- Covers a loudspeaker opening in the side of a robot's head and lets speech through.
- Datum: centre of the opening, on the wall's outer face.
- Opening: 62 x 19 mm with round ends, in a 2.5 mm wall that is flat on the outside.
- Behind it: a 3 W speaker with a 48 x 19 mm mouth. Nothing may reach further in than the wall is thick.
- Outside, up to 5 mm of overlap and 3 mm of height are free.
- It is touched and wiped daily; fingertips must not reach the speaker.
- 6,000 a year, two per robot.

Nineteen holes and a locating rim come out of one mould stroke, so the grille is moulded in PC-ABS, which stands daily wiping.

The plate is 68 x 25 mm and 1.4 mm thick. It overlaps the opening by 3 mm all round, which hides the edge and gives a surface to bond. A rim of 61.4 x 18.4 mm behind it enters the opening with 0.3 mm of play on each side and centres the grille. The rim is 2 mm deep, so it stays within the 2.5 mm wall.

The holes are 2.4 mm across, too small for a fingertip, and give 86 mm² of open area; loudness is to be tested. Two chevrons stand 0.7 mm above the plate.

The part in CadQuery (millimetres):

```python
"""Ear grille."""

import cadquery as cq

SIDES = (1, -1)  # the grille's two ends, +x and -x
EAR_L = 68
EAR_W = 25
GRILLE_T = 1.4

grille = cq.Workplane("XY").slot2D(EAR_L, EAR_W).extrude(GRILLE_T)

# spigot
spigot = (
    cq.Workplane("XY")
    .slot2D(EAR_L - 6.6, EAR_W - 6.6)
    .slot2D(EAR_L - 9, EAR_W - 9)
    .extrude(-2)
)
grille = grille.union(spigot)

for end in SIDES:  # chevrons
    chevron = (
        cq.Workplane("XY", origin=(0, 0, 1))
        .polyline([(end * x, y) for x, y in ((9, 0), (19, 10.5), (21.5, 10.5), (11.5, 0), (21.5, -10.5), (19, -10.5))])
        .close()
        .extrude(GRILLE_T + 0.7 - 1)
    )
    grille = grille.union(chevron)

holes = (
    cq.Workplane("XY")
    .pushPoints(
        [(x, y) for x in (-5, 0, 5) for y in (-5, 0, 5)]
        + [(end * x, y) for end in SIDES for x, y in ((17, 0), (22, 0), (27, 0), (21, 4.5), (21, -4.5))]
    )
    .circle(2.4 / 2)
    .extrude(5, both=True)
)

result = grille.cut(holes)
```
